When a paver grab opens, a sprung bar presses the first row of stones down and then drops off their edge. As the grab closes again, the bar has to climb back onto the stones by itself. This part leads it up; there are two on the bar, 300 a year.

- The bar is a steel tube 50 mm wide and 25 mm high. The part is fixed to the lower edge of its inner side and rises from there at 9°.
- The bar can drop 50 mm below the top of 80 mm stones.
- Two steel side plates, 3 mm thick, are welded along the part's edges. They measure 105 mm over their outside faces.
- With the bar at its lowest, springs and weight press each part down with about 100 N.
- It slides on concrete, in sand and rain.

It works as a ski, so its tip must start above the stones from the bar's lowest place. The sole runs 107 mm to its knee at the given 9°. Then the nose turns up by a further 29° for 64 mm. The tip ends 107 × sin 9° + 64 × sin 38° = 56 mm up, 6 mm more than the bar can drop. The turn has an 80 mm inside radius, so that the stones' edge meets no corner.

The ski is 3 mm S235 plate, laser-cut and rolled at the nose. Its width of 99 mm fits between the side plates. With 100 N on the tip, 156 mm from the bar, the plate alone would see about 100 MPa at its root, and the side plates lower that.

It has two slots of 13 × 6 mm, one near each end. After welding it is zinc-plated with the bar, as paint would be scraped off.

The model, in build123d:

```python
"""Shoe. A ski that leads the bar onto the stones from its lowest place. Origin at the lower edge of the end that is welded on. Drawn with its sole level up to the knee; on the bar the whole part is tilted 9 degrees, nose up."""

from build123d import *

T3 = 3.04
Y = Vector(0, 1, 0)
SHOE_W = 105
SHOE_KNEE = 107
SHOE_TURN = 29
SHOE_R = 80
SHOE_NOSE = 64
SHOE_IN = SHOE_W / 2 - T3
SOLE = [Vector(), Vector(-SHOE_KNEE, 0), Vector(-SHOE_KNEE, 0) + Vector(-SHOE_NOSE, 0).rotate(Axis.Z, -SHOE_TURN)]  # root, knee and tip of the shoe's underside
NOSE_UP = Y.rotate(Axis.Z, -SHOE_TURN)

with BuildPart() as shoe:
    with BuildSketch(Plane.XZ):
        with BuildLine():
            sole = FilletPolyline(*SOLE, radius=SHOE_R + T3)
            top = FilletPolyline(SOLE[0] + Y * T3, SOLE[1] + (Y + NOSE_UP) * T3 / (1 + NOSE_UP.Y), SOLE[2] + NOSE_UP * T3, radius=SHOE_R)
            for end in (0, 1):
                Line(sole @ end, top @ end)
        make_face()
    extrude(amount=SHOE_IN, both=True)
    nose = Pos(SOLE[2].X, 0, SOLE[2].Y) * Rot(0, SHOE_TURN, 0)
    with BuildSketch(Plane(Pos(-17, 0, 0)), Plane(nose * Pos(24, 0, 0))):
        SlotOverall(13, 6)
    extrude(amount=T3, mode=Mode.SUBTRACT)

result = shoe.part
```
